Vent slots in the top of a mains controller, from y 66 to 102 and x -96 to 96 mm from the case's centre, lie above live terminals and leads at x -95 to 3, whose housings rise to z 74; this shield keeps a dropped wire off them and must itself be earthed. It hangs from a powder-coated chassis flange whose underside is at z 87, by two M3 screws from above at x -84 and -8, y 118.5, and holds three 7 mm mains leads that pass below at y 60, x -69, -25 and -2. The cover, lowered last, brings 5.4 mm inserts down to z 77.5 at x -96 and -46, y 116.5, and side inserts 11.5 mm in diameter that reach in to x -97 at the same y; 600 shields are needed a year, for dry room air.

A flat plate is enough, so I punch it from 1.5 mm aluminium 5052-H32 without a bend. It is tumbled and left bare, because its screws must earth it. For the same reason the flange's two screw holes, countersinks included, must be masked from the powder coat; otherwise paint under the heads can leave the shield unearthed.

At 110 x 72 mm it spans x -101 to 9 and y 53 to 125, past the terminals on both sides and past the vents' front edge. Two 5.4 mm holes take 10 mm clinch standoffs. These put the underside at z 77, 3 mm above the highest housing, and leave air room to pass above.

The rear corners are notched 10 x 16 mm; the left notch lets the outer top insert and the side inserts through. A 9 mm hole clears the insert at x -46. Three pairs of small slots, 8 mm apart, take a cable tie for each mains lead.

The part in build123d (millimetres):

```python
"""Baffle. x and y are from the case's centre; z 0 is the plate's underside, which hangs 77 above the case's underside."""

from build123d import *

SIDES = (-1, 1)
LENGTH = 278
T = 1.5
FRONT_Y = -LENGTH / 2 + 0.5
BACK_Y = LENGTH / 2 - 10.5  # the connector wall stands back under the cover
SCREW_YS = (FRONT_Y + 10, BACK_Y - 10)
MOUNT_Y, MOUNT_XS = 116.5, (-96, -46, 46, 96)
BAFFLE, BAFFLE_AT, BAFFLE_NOTCH, BAFFLE_HOLE = (110, 72), (MOUNT_XS[1], 89), (10, 16), 9
BAFFLE_SCREWS = [(BAFFLE_AT[0] + s * 38, SCREW_YS[1]) for s in SIDES]
BAFFLE_CORNERS = [(BAFFLE_AT[0] + s * BAFFLE[0] / 2, BAFFLE_AT[1] + BAFFLE[1] / 2) for s in SIDES]
TIES, TIE_SLOT, TIE_SPAN = {"Switched mains": (-69, 60), "Fan 1": (-2, 60), "Fan 2": (-25, 60)}, (4.4, 3.4), 8
TIE_SLOTS = [(x + s * TIE_SPAN / 2, y) for x, y in TIES.values() for s in SIDES]
STANDOFF_D = 5.4

with BuildPart() as baffle:
    with BuildSketch():
        with Locations(BAFFLE_AT):
            Rectangle(*BAFFLE)
        with Locations(BAFFLE_CORNERS):  # room for the cover's mounting nuts and bushes
            Rectangle(*[2 * n for n in BAFFLE_NOTCH], mode=Mode.SUBTRACT)
        with Locations((BAFFLE_AT[0], MOUNT_Y)):
            Circle(BAFFLE_HOLE / 2, mode=Mode.SUBTRACT)
        with Locations(BAFFLE_SCREWS):
            Circle(STANDOFF_D / 2, mode=Mode.SUBTRACT)
        with Locations(TIE_SLOTS):
            SlotOverall(*TIE_SLOT, rotation=90, mode=Mode.SUBTRACT)
    extrude(amount=T)

result = baffle.part
```
